Back half of a toy puppy's head, 100,000 a year. Datum: neck axis at the collar's foot; x back, z up. Sizes in mm.

- Face shell: meets at x 0, 79 wide. Its 4.8 bosses take 2.3 × 8 screws from behind, ending at x 1 (y ±17.3, z 72) and x −10 (y ±24.5, z 24.3).
- Neck post: groove 13 across, z 7.5 to 11, with stop notches above. Below the groove it is 17 across, and a rubber friction ring of 1.5 cord lies round it at z 6.7, squeezed by the head's bore.
- Collar: under the head, 23.5 across at its top, z 5.8.
- Ears: soft pegs, 7.3 × 10.3, at x 0, y ±34.4, z 60, pulled with 70 N. Each has a flange of 11 × 18, 4 thick, that lies against the inside of both shells.
- Speaker: 28 across, front at x 30.5, z 43.
- Boards: screws at x 18.5, y ±17.5, z 43 and x 16.5, y ±13.5, z 23.5.
- Charging socket: 8 × 2.9, mouth at x 21.5, y −10.5, z 16.8; its plug needs 11.5 × 7.
- Switch knob: 5 × 4.6, travel 2 sideways, y 4.5, z 21.7.
- Touch foil: 20 × 25, inside the crown.

It must survive 850 mm falls and keep children from the battery.

Almost everything here is reached along x: screws, speaker, sockets and boards. So the shell is an ABS moulding that opens along x, with 1.8 mm walls for the falls.

The four screws sit at the bottom of deep wells, out of a child's reach. The lower wells run on past the seam to x −11, and ribs of 1.1 mm tie them to cheek and throat. A tongue, 0.7 mm thick and 1.2 mm high, over the crown and down both cheeks keeps the seam in line.

The seam cuts the ear holes and the neck floor in half, so closing the head traps ears and post without more parts. Each ear hole is 7 × 10 mm and squeezes the soft peg.

A ring of 28.2 mm bore centres the speaker behind 15 holes of 1.3 mm. The charging window is 8.6 × 3.5 mm at its outer end and widens inward, so it leads the socket in. Outside it, a bay of 11.5 × 7 mm lets the plug reach the recessed socket. The crown is left smooth inside for the foil.

The model, in FreeCAD:

```python
"""Rear head shell."""

import math
import FreeCAD as App
import Part
from FreeCAD import Vector

WALL, THIN, DRAFT, LEAST_DRAFT, SHUT_OFF, PLAY = 1.8, 1.4, 1, 0.8, 3, 0.1
SCREW_D, SCREW_L, PILOT_D, CLEAR_D = 2.3, 8, 1.8, 2.6  # tapping screw 2.3 x 8
BOSS_D, WELL_D, TUBE_D, SPIGOT = 4.8, 5, 7.4, 1  # a boss's end stands in the foot of its well and locates the shells
RIB_T = 1.1
SKULL = ((-27, -27, 27, 17.5, 58.5, 30, 1.7, 2.35), (-16, -35, 35, 12.5, 73, 33.5, 2, 2.4), (8, -39.5, 39.5, 5, 83, 38, 1.95, 2.8),
         (32, -32, 32, 12, 76, 41.5, 1.9, 2.45), (47, 0, 0, 42, 42, 42, 2, 2.15))
SNOUT_LEAN = 15
LIP_H, LIP_T = 1.2, 0.7
HEAD_SCREWS = ((1, 17.3, 72), (-10, 24.5, 24.3))
EAR_AT = (0, 34.4, 60)
EAR_NECK = (7, 10)
EAR_NECK_R = 2
GRILLE_Z, GRILLE_D, GRILLE_RINGS = 43, 1.3, ((0, 1), (4.3, 6), (9, 8))  # radius, holes
SPEAKER_D = 28
SPEAKER_X = 30.5
SPEAKER_H = 5
CELL = (5, 25, 32)
FOAM_FITTED = 1
BOARD_T = 1
MAIN_SCREW_Y = 17.5
PORT_X = 16.5
PORT_SCREW = (13.5, 23.5)
USB_AT, USB_SHELL, USB_L, USB_BAY, USB_PLAY = (-10.5, 16.8), (8, 2.9), 5, (11.5, 7), 0.3  # micro-USB B socket over its flared mouth, and room for its plug
SWITCH_AT = (4.5, 21.7)
SWITCH_TRAVEL = 2
SLIDER = (5, 4.6, 8.7)
COLLAR_D, COLLAR_H = (33.5, 23.5), 5.8
POST_D = 17
POST_NECK_D = 13
LEDGE_Z = (7.7, 10.8)
STOP_W = 3
STOP_H = 2
RING_CORD = 1.5
RING_SQUEEZE = 0.15
SNOUT_PLANE = App.Placement(Vector(0, 0, 0), App.Rotation(Vector(0, 1, 0), -SNOUT_LEAN))
SIDES = (1, -1)
TRAY_X = SPEAKER_X - SPEAKER_H - FOAM_FITTED
CELL_X = TRAY_X - THIN - CELL[0]
MAIN_X = CELL_X - FOAM_FITTED


def smooth(knots, table, x):
    """The row at x, on smooth curves through the table's rows."""
    steps = [b - a for a, b in zip(knots, knots[1:])]
    k = min(max(sum(knot <= x for knot in knots) - 1, 0), len(steps) - 1)
    t, h, row = (x - knots[k]) / steps[k], steps[k], []
    for column in zip(*table):
        rates = [(b - a) / s for a, b, s in zip(column, column[1:], steps)]
        inner = [(p * v + q * u) / (u + v) for p, q, u, v in zip(rates, rates[1:], steps, steps[1:])]
        slopes = [2 * rates[0] - inner[0], *inner, 2 * rates[-1] - inner[-1]]
        row.append((1 - t) ** 2 * ((1 + 2 * t) * column[k] + t * h * slopes[k]) + t * t * ((3 - 2 * t) * column[k + 1] + (t - 1) * h * slopes[k + 1]))
    return row


def section_at(rows, x):
    """Middle, half width, widest line, heights above and below it, and fullness. Sizes run on as squares, so that a row of no size ends in a dome."""
    full = [r for r in rows if r[4] > r[3]]
    table = []
    for row in rows:
        _, y0, y1, z0, z1, mid, up, down = row
        near = min(full, key=lambda r: abs(r[0] - row[0]))
        table.append(((y0 + y1) / 2, (y1 - y0) ** 2 / 4, mid, (z1 - z0) ** 2, (near[4] - near[5]) / (near[4] - near[3]), up, down))
    y, width, mid, height, share, up, down = smooth([r[0] for r in rows], table, x)
    return y, math.sqrt(width), mid, math.sqrt(height) * share, math.sqrt(height) * (1 - share), up, down


def skin_point(x, section, angle):
    y, half, mid, above, below, up, down = section
    c, s = math.cos(angle), math.sin(angle)
    high, n = (above, up) if s > 0 else (below, down)
    r = (abs(c) ** n + abs(s) ** n) ** (-1 / n)
    return Vector(x, y + half * r * c, mid + high * r * s)


def skin(rows, inset=0, at=App.Placement(), count=21, around=20):
    """The solid lofted through rows, or the one that lies inset inside it. An end that is no dome runs on a little, to be cut."""
    domed = [r[4] == r[3] for r in (rows[0], rows[-1])]
    x0, x1 = rows[0][0] - 1.5 * (not domed[0]), rows[-1][0] + 1.5 * (not domed[1])
    a0, a1 = (0 if domed[0] else 1.1), math.pi - (0 if domed[1] else 1.1)
    b0, b1 = a0 + 0.08 * domed[0], a1 - 0.08 * domed[1]
    wires = []
    for k in range(count):
        turn = b0 + (b1 - b0) * k / (count - 1)
        xs = [x0 + (x1 - x0) * (math.cos(a0) - math.cos(turn + d)) / (math.cos(a0) - math.cos(a1)) for d in (0, -0.01, 0.01)]
        here, before, after = [(x, section_at(rows, x)) for x in xs]
        points = []
        for j in range(around):
            angle = 2 * math.pi * j / around - math.pi / 2
            along = skin_point(*after, angle) - skin_point(*before, angle)
            normal = (skin_point(*here, angle + 0.1) - skin_point(*here, angle - 0.1)).cross(along)
            normal.normalize()
            points.append(skin_point(*here, angle) - normal * inset)
        if k in (0, count - 1):
            flat = sum(p.x for p in points) / around
            points = [Vector(flat, p.y, p.z) for p in points]
        curve = Part.BSplineCurve()
        curve.interpolate(Points=points, PeriodicFlag=True, Parameters=[float(j) for j in range(around + 1)])
        wires.append(Part.Wire([curve.toShape()]))
    return Part.makeLoft(wires, True, False, False, 8).transformed(at.toMatrix())


def slope(degrees):
    return math.tan(math.radians(degrees))


def plane(origin, x_dir, z_dir):
    return App.Placement(origin, App.Rotation(x_dir, z_dir.cross(x_dir), z_dir, "ZXY"))


def along_x(x, y=0, z=0, way=1):
    """A plane that looks along X; its own x is the product's y."""
    return plane(Vector(x, y, z), Vector(0, 1, 0), Vector(way, 0, 0))


def along_y(x, y, z, way=1):
    return plane(Vector(x, y, z), Vector(1, 0, 0), Vector(0, way, 0))


def rod(at, d, start, end, draft=0):
    """A round of diameter d at start, which widens by its draft toward end."""
    wide = d + 2 * abs(end - start) * slope(draft)
    low, high = (d, wide) if end > start else (wide, d)
    base = Vector(0, 0, min(start, end))
    if draft:
        shape = Part.makeCone(low / 2, high / 2, abs(end - start), base)
    else:
        shape = Part.makeCylinder(d / 2, abs(end - start), base)
    return shape.transformed(at.toMatrix())


def rectangle(width, height, z, r=0):
    """A centred rectangle at height z, with corner radius r."""
    x, y = width / 2 - r, height / 2 - r
    corners = [Vector(x, y, z), Vector(-x, y, z), Vector(-x, -y, z), Vector(x, -y, z)]
    if not r:
        return Part.makePolygon(corners + corners[:1])
    arcs = [Part.makeCircle(r, c, Vector(0, 0, 1), 90 * k, 90 * k + 90) for k, c in enumerate(corners)]
    edges = []
    for arc, following in zip(arcs, arcs[1:] + arcs[:1]):
        edges += [arc, Part.makeLine(arc.valueAt(arc.LastParameter), following.valueAt(following.FirstParameter))]
    return Part.Wire(edges)


def block(at, size, start, end, draft=DRAFT, r=0):
    """A box with corner radius r, of the given size at start, which widens by its draft toward end."""
    grown = abs(end - start) * slope(draft)
    near = rectangle(size[0], size[1], start, r)
    far = rectangle(size[0] + 2 * grown, size[1] + 2 * grown, end, r + grown if r else 0)
    return Part.makeLoft([near, far], True, True).transformed(at.toMatrix())


def turned(profile, at=App.Placement()):
    """A profile of (radius, height) revolved about the plane's axis."""
    points = [Vector(r, 0, h) for r, h in profile]
    face = Part.Face(Part.makePolygon(points + points[:1]))
    return face.revolve(Vector(0, 0, 0), Vector(0, 0, 1), 360).transformed(at.toMatrix())


def boss(at, length):
    return rod(at, BOSS_D, 0, -length, LEAST_DRAFT)


def pilot(at, grip=WALL):
    depth = SCREW_L - grip + 0.7
    taper = depth / 2 * slope(LEAST_DRAFT)
    return turned([(0, 0.1), (SCREW_D / 2 + 0.1, 0.1), (PILOT_D / 2 + taper, -0.3), (PILOT_D / 2 - taper, -depth), (0, -depth)], at)


def tube(at, length):
    return rod(at, TUBE_D, -SPIGOT, length, LEAST_DRAFT)


def well(at, length):
    mouth, foot = WELL_D / 2 + length * slope(LEAST_DRAFT), BOSS_D / 2 + PLAY
    return turned([(0, length), (mouth, length), (WELL_D / 2, WALL), (CLEAR_D / 2, WALL), (CLEAR_D / 2, 0), (foot, 0), (foot + 0.2, -SPIGOT - 0.1), (0, -SPIGOT - 0.1)], at)


HEAD_SCREW_PLANES = [along_x(x, s * y, z) for x, y, z in HEAD_SCREWS for s in SIDES]
MAIN_SCREW_PLANES = [along_x(MAIN_X + THIN, s * MAIN_SCREW_Y, GRILLE_Z, -1) for s in SIDES]
PORT_SCREW_PLANES = [along_x(PORT_X, s * PORT_SCREW[0], PORT_SCREW[1], -1) for s in SIDES]


def ear_hole(side):
    return block(along_y(0, side * EAR_AT[1], EAR_AT[2], side), EAR_NECK, -8, 8, 0, EAR_NECK_R)


def neck_bore():
    ring_r, ledge_r = POST_D / 2 + RING_CORD - RING_SQUEEZE, POST_NECK_D / 2 + 0.2
    return turned([(0, 0), (ring_r, 0), (ring_r, LEDGE_Z[0] - 0.1), (ledge_r, LEDGE_Z[0] + 0.1), (ledge_r, 12), (0, 12)])


def rear_half(shape):
    """The part of a shape behind the seam."""
    return shape.common(Part.makeBox(200, 200, 200, Vector(0, -100, -50)))


def skull():
    collar = turned([(0, COLLAR_H + 0.05), (COLLAR_D[1] / 2 - 3, COLLAR_H + 0.05), (COLLAR_D[1] / 2, COLLAR_H + 0.2), (COLLAR_D[1] / 2 + 0.3, 7.5), (COLLAR_D[1] / 2 + 3, 12), (0, 12)])
    return skin(SKULL, 0, SNOUT_PLANE).fuse(collar)


def neck_ledge():
    """The floor that runs in the neck post's groove"""
    return block(along_x(0, 0, LEDGE_Z[1] / 2), (COLLAR_D[1] - 1, LEDGE_Z[1]), -1, 26)


def neck_stop():
    """The lug that runs in a notch of the post's head"""
    return block(along_x(POST_NECK_D / 2 + 0.3, 0, LEDGE_Z[1]), (STOP_W, 2 * STOP_H), 0, 25, LEAST_DRAFT)


def skull_outline(inset):
    body = rear_half(skin(SKULL, inset, SNOUT_PLANE))
    return [f for f in body.Faces if abs(f.CenterOfMass.x) < 0.001][0]


def seam_lip():
    """The rear shell's tongue over the crown and down both cheeks."""
    way = Vector(-LIP_H, 0, 0)
    lip = skull_outline(WALL - LIP_T - 0.15).extrude(way).cut(skull_outline(WALL - 0.15).extrude(way))
    return lip.common(Part.makeBox(200, 200, 200, Vector(-100, -100, LEDGE_Z[1] + 3)))


def usb_bay(grown=0):
    return block(along_x(PORT_X + USB_L - grown, USB_AT[0], USB_AT[1] + 0.8), [v + 2 * grown for v in USB_BAY], 0, 12, DRAFT, 1.5 + grown)


def usb_window():
    """It narrows toward the bay, and so leads the socket in."""
    return block(along_x(PORT_X + USB_L, *USB_AT), [v + 2 * USB_PLAY for v in USB_SHELL], 0.1, -USB_L, SHUT_OFF, 0.6)


def grille():
    holes = []
    for radius, count in GRILLE_RINGS:
        turns = [2 * math.pi * k / count for k in range(count)]
        holes += [rod(along_x(SPEAKER_X + 1, radius * math.sin(t), GRILLE_Z + radius * math.cos(t)), GRILLE_D, 0, 8) for t in turns]
    return holes


speaker = along_x(SPEAKER_X, 0, GRILLE_Z)
seat = rod(speaker, SPEAKER_D + 2.8, -2.5, 8, DRAFT)
seat = seat.cut([rod(speaker, SPEAKER_D + 0.2, 0, -3, DRAFT), rod(speaker, SPEAKER_D - 2, -1, 9, -DRAFT)])

room = skin(SKULL, WALL, SNOUT_PLANE)
room = room.cut([neck_ledge(), seat, usb_bay(1.2), *[tube(p, 44) for p in HEAD_SCREW_PLANES[:2]]])
room = room.cut(neck_stop())
_, y, z = HEAD_SCREWS[1]  # ribs tie the long lower wells to cheek and throat
room = room.cut([block(along_x(1, s * (y + aside), z - down), size, 0, 25, LEAST_DRAFT) for s in SIDES for aside, down, size in ((0, 8, (RIB_T, 16)), (8, 0, (16, RIB_T)))])
room = room.cut([boss(p, 18) for p in MAIN_SCREW_PLANES + PORT_SCREW_PLANES])

shell = rear_half(skull())
shell = shell.fuse(block(along_x(PORT_X + USB_L, USB_AT[0], USB_AT[1] - 1), (USB_BAY[0] - 1, USB_BAY[1]), 0, -9, DRAFT, 1.5))
shell = shell.cut(room)
shell = shell.fuse(seam_lip())
mid_wall = skin(SKULL, WALL / 2, SNOUT_PLANE)  # the long lower tubes end within the wall
for p in HEAD_SCREW_PLANES[2:]:
    shell = shell.fuse(tube(p, 44).common(mid_wall))

tools = [neck_bore(), usb_bay(), *grille(), *[ear_hole(s) for s in SIDES], *[well(p, 44) for p in HEAD_SCREW_PLANES]]
tools.append(usb_window())
tools.append(block(along_x(PORT_X + 7, *SWITCH_AT), (SLIDER[0] + SWITCH_TRAVEL + 0.8, SLIDER[1] + 0.8), 0, 10, 0, 0.5))
tools += [pilot(p, BOARD_T + THIN) for p in MAIN_SCREW_PLANES] + [pilot(p, BOARD_T) for p in PORT_SCREW_PLANES]
shell = shell.Solids[0]
for tool in tools:
    shell = shell.cut(tool).Solids[0]

result = shell
Part.show(result)
```
